Shaft of a direct-drive propeller motor, 12,000 a year. All heights in mm above the motor's mounting face.
- Bearings: bore 6, at 3.5 to 7.5 and 19.5 to 23.5. Their inner rings are 8.2 across.
- The rotor bell has a 5 mm bore from 27.5 to 32.1 and must sit square.
- The propeller, bore 5 and 8 thick, stands on the bell's flat top face, 14 across. An M5 × 0.8 flanged nut, 7 high, clamps it.
- An O-ring of 1 mm cord, a washer and an M3 screw close the lower end and preload the bearings.
- The rotor must slide out for service without pulling the bearings.
- 41 N thrust, 0.69 N m from bell to propeller, 15,700 rpm.

The shaft slides in the bearings yet must run true, so it is 420 stainless, turned, hardened and ground.

The journal is 5.99 mm, a sliding fit. A 7.8 mm collar rests on the upper inner ring without touching the outer one, and its top squares the bell. The bell's seat is 5.02 mm for a press fit; the propeller's is 4.96 mm, so propellers slide on and off by hand once the nut is undone.

The lower end stops at height 2.7, leaving 0.8 mm for the O-ring, which is thereby squeezed by 0.2 mm. An M3 thread 7 mm deep takes the screw.

The M5 thread runs from 39 to 49, starting below the nut. Carrying 0.69 N m by friction at a 4.75 mm radius takes about 730 N of clamping, with a friction coefficient of 0.2. In the 3.9 mm thread relief that is 61 MPa.

The part in CadQuery (millimetres):

```python
"""Motor shaft."""

import cadquery as cq

MOTOR_H = 32.1
STATOR_H = 15
STATOR_Z = 8.5
STATOR_TOP = STATOR_Z + STATOR_H
BEARING_BORE = 6
JOURNAL_D = BEARING_BORE - 0.01
BELL_HUB_Z = 27.5
SHAFT_Z, SHAFT_TOP, COLLAR_D, SHAFT_D, SHAFT_PRESS, PROP_SEAT_D = 2.7, 49, 7.8, 5, 0.02, 4.96
THREAD_FROM, RELIEF_D, RELIEF_W, SHAFT_TAP = 39, 3.9, 1.5, 7  # M5 x 0.8 for the propeller nut, M3 underneath

journal, seat, prop, relief = JOURNAL_D / 2, (SHAFT_D + SHAFT_PRESS) / 2, PROP_SEAT_D / 2, THREAD_FROM - RELIEF_W
shaft = (
    cq.Workplane("XZ")
    .polyline([(0, SHAFT_Z), (journal - 0.3, SHAFT_Z), (journal, SHAFT_Z + 0.3), (journal, STATOR_TOP),
               (COLLAR_D / 2, STATOR_TOP), (COLLAR_D / 2, BELL_HUB_Z), (seat, BELL_HUB_Z), (seat, MOTOR_H), (prop, MOTOR_H), (prop, relief),
               (RELIEF_D / 2, relief), (RELIEF_D / 2, THREAD_FROM), (SHAFT_D / 2, THREAD_FROM), (SHAFT_D / 2, SHAFT_TOP - 0.6), (SHAFT_D / 2 - 0.6, SHAFT_TOP), (0, SHAFT_TOP)])
    .close()
    .revolve(360, (0, 0), (0, 1))
)
tap = cq.Workplane("XY", origin=(0, 0, SHAFT_Z))
shaft = shaft.cut(tap.circle(3 / 2).extrude(SHAFT_TAP))  # M3
shaft = shaft.cut(tap.circle(2.5 / 2).extrude(SHAFT_TAP + 2))

result = shaft
```
